In a 380 V motor, enamelled copper coils lie in the slots of a steel stator core 100 mm long, and this part keeps them off the iron. Each of the 24 slots runs from 25.8 mm to 32.2 mm radius between parallel-sided teeth 2 mm wide, with 1 mm radii at its floor. A separate wedge closes the mouth from inside, with legs reaching out to 28.3 mm radius. The winding gets hot, about 130 °C, and is varnished in place. 48,000 are needed a year.

The insulation must be thin, because whatever it takes is lost to copper, and it must survive both the heat and the pull of the wires during insertion. Aramid paper 0.2 mm thick does that. At this number it is die-cut and folded to a channel.

The channel follows the slot's flanks and floor, with its folds rounded to 1 mm outside so that they lie in the corners and the paper doesn't crack. It stays open toward the bore, where the coils enter. Its legs run right up to 25.8 mm radius, so the wedge's legs overlap them by 2.5 mm and no wire can see iron through a gap.

The core's end edges are where wires bend and rub. The liner is therefore 106 mm long and stands out 3 mm at each end.

The model, in build123d:

```python
"""Slot liner."""

from math import cos, radians, tan
from build123d import *

STACK_L = 100
SLOTS = 24
SLOT_TOP = 25.8
SLOT_FLOOR = 32.2
SLOT_R = 1
TOOTH = 2
LINER_T = 0.2
CUFF = 3
LINER_L = STACK_L + 2 * CUFF


def slot_side(top, floor, inset):
    """The flank of a parallel-sided stator tooth."""
    half = radians(180 / SLOTS)
    return [(x, x * tan(half) - (TOOTH / 2 + inset) / cos(half)) for x in (top, floor)]


def slot_section(top, inset=0):
    side = slot_side(top, SLOT_FLOOR - inset, inset)
    with BuildSketch(mode=Mode.PRIVATE) as slot:
        Polygon(*[(x, -y) for x, y in side], *side[::-1], align=None)
        fillet(slot.vertices().group_by(Axis.X)[-1], SLOT_R - inset)
    return slot.sketch


with BuildPart() as liner:
    with BuildSketch():
        add(slot_section(SLOT_TOP))
        add(slot_section(SLOT_TOP, LINER_T), mode=Mode.SUBTRACT)
    extrude(amount=LINER_L)

result = liner.part
```
